A robot's base has a trough in which a steel block slides and, in a crash, folds a tube at either end. The trough needs a lid that keeps the block down. Datum: the trough's middle, y along it.

- Trough: 40 mm wide, y ±167. Its flat cast-iron rim is 14 mm wide along the sides and 24 mm at the ends. From y = ±146 to ±167 the trough widens to 50 mm, which leaves 9 mm of rim on each side.
- The block is 60 mm long. Its nose, 18 wide and 36 long, sticks up through the lid and travels to y = ±97 in a crash.
- The robot's dog hits the nose with up to 85 kN, 50 mm above the tube's axis. This tips the block up against the lid with 85 × 50 / 60 ≈ 71 kN, between 11 and 67 mm from the middle, on either side.
- Each tube's heel, at y = ±157 to ±167, must be held down.
- The dog sweeps 20.6 mm above the rim; lid and screw heads stay below it.
- Yearly need: 1,000.

The lid takes about 71 kN of lift, and a hard block rubs on it, so it is wear steel of 450 HB, laser cut. Height sets the thickness: 9.53 mm plus an 8 mm screw head leaves 3 mm under the dog.

The plate is 68 × 382 mm and covers the trough's rim. The nose runs in a slot 19.2 mm wide, 0.6 mm clear on each side, and 238 mm long, which leaves 4 mm at each end of the longest crash.

Thirty M8 screws hold it, in two rows along the side walls. Twenty-six stand within 90 mm of the middle at a pitch of 15 mm, 13 in each row, against the block's lift; the other four close the ends. A full crash sets the pitch. It ends with the lift at y = ±67. Each side's 35.5 kN bears 14 mm from the lid's outer edge and the screws stand only 7 mm from it, so 35.5 × 14 / 7 = 71 kN pulls on them. A pitch of 30 mm that ends at y = ±60 would leave this to one screw, which breaks at 45 kN, even in class 12.9. At 15 mm three share the pull at 24 kN each. The base's designer is asked for M8 threads in the rim at the same 30 places, 17 mm deep. An M6 thread at y = ±161 takes a set screw that presses on each tube's heel.

The model, in FreeCAD:

```python
"""J1 stop cover. x = 0 is the axis on which the robot turns, and the trough's middle lies at x = 223, y = 0. z = 0 is the underside, on the rim."""

import math
import FreeCAD as App
import Part
from FreeCAD import Vector


def polar(r, angle, centre=(0, 0)):
    return centre[0] + r * math.cos(math.radians(angle)), centre[1] + r * math.sin(math.radians(angle))


def oblong(a0, a1, b0, b1, r):
    """A rectangle with round corners."""
    corners = [(a1 - r, b0 + r, -90), (a1 - r, b1 - r, 0), (a0 + r, b1 - r, 90), (a0 + r, b0 + r, 180)]
    bends = [[Vector(*polar(r, start + turn, (a, b)), 0) for turn in (0, 45, 90)] for a, b, start in corners]
    edges = []
    for p, q in zip(bends, bends[1:] + bends[:1]):
        edges += [Part.Arc(*p).toShape(), Part.LineSegment(p[2], q[0]).toShape()]
    return Part.Face(Part.Wire(edges))


CRUSH_L = 96
CRUSH_STROKE = 56
SLIDER_L = 60
SLIDER_TRAVEL = 41
NOSE_L = 36
NOSE_W = 18
TROUGH_X = 223
TROUGH_W = 40
TROUGH_WALL = 14
TROUGH_END = 24
TROUGH_COVER_T = 9.53
TROUGH_HALF = SLIDER_TRAVEL + SLIDER_L / 2 + CRUSH_L
TROUGH_SIDE = TROUGH_W / 2 + TROUGH_WALL
TROUGH_PAD = oblong(TROUGH_X - TROUGH_SIDE, TROUGH_X + TROUGH_SIDE, -TROUGH_HALF - TROUGH_END, TROUGH_HALF + TROUGH_END, 6)
TROUGH_SCREWS = [(TROUGH_X + side * (TROUGH_W + TROUGH_WALL) / 2, y) for side in (-1, 1) for y in (-TROUGH_HALF - 15, *range(-90, 91, 15), TROUGH_HALF + 15)]
CRUSH_SCREWS = [(TROUGH_X, side * (TROUGH_HALF - 6)) for side in (-1, 1)]


def clear(d):
    """ISO 273 clearance hole."""
    return {3: 3.4, 4: 4.5, 5: 5.5, 6: 6.6, 8: 9, 10: 11, 12: 13.5, 16: 17.5, 20: 22}[d]


def plate(profile, thickness, holes=(), windows=()):
    """A flat piece: its outline, its holes (spots, d) and windows."""
    up = Vector(0, 0, thickness)
    tools = [window.extrude(up) for window in windows]
    for spots, d in holes:
        tools += [Part.makeCylinder(d / 2, thickness + 2, Vector(x, y, -1)) for x, y in spots]
    return profile.extrude(up).cut(tools)


NOSE_SLOT = SLIDER_TRAVEL + CRUSH_STROKE + NOSE_L / 2 + 4
TROUGH_COVER_CUT = [oblong(TROUGH_X - NOSE_W / 2 - 0.6, TROUGH_X + NOSE_W / 2 + 0.6, -NOSE_SLOT, NOSE_SLOT, 3)]
TROUGH_COVER_HOLES = [(TROUGH_SCREWS, clear(8)), (CRUSH_SCREWS, 6)]

result = plate(TROUGH_PAD, TROUGH_COVER_T, TROUGH_COVER_HOLES, TROUGH_COVER_CUT)
Part.show(result)
```
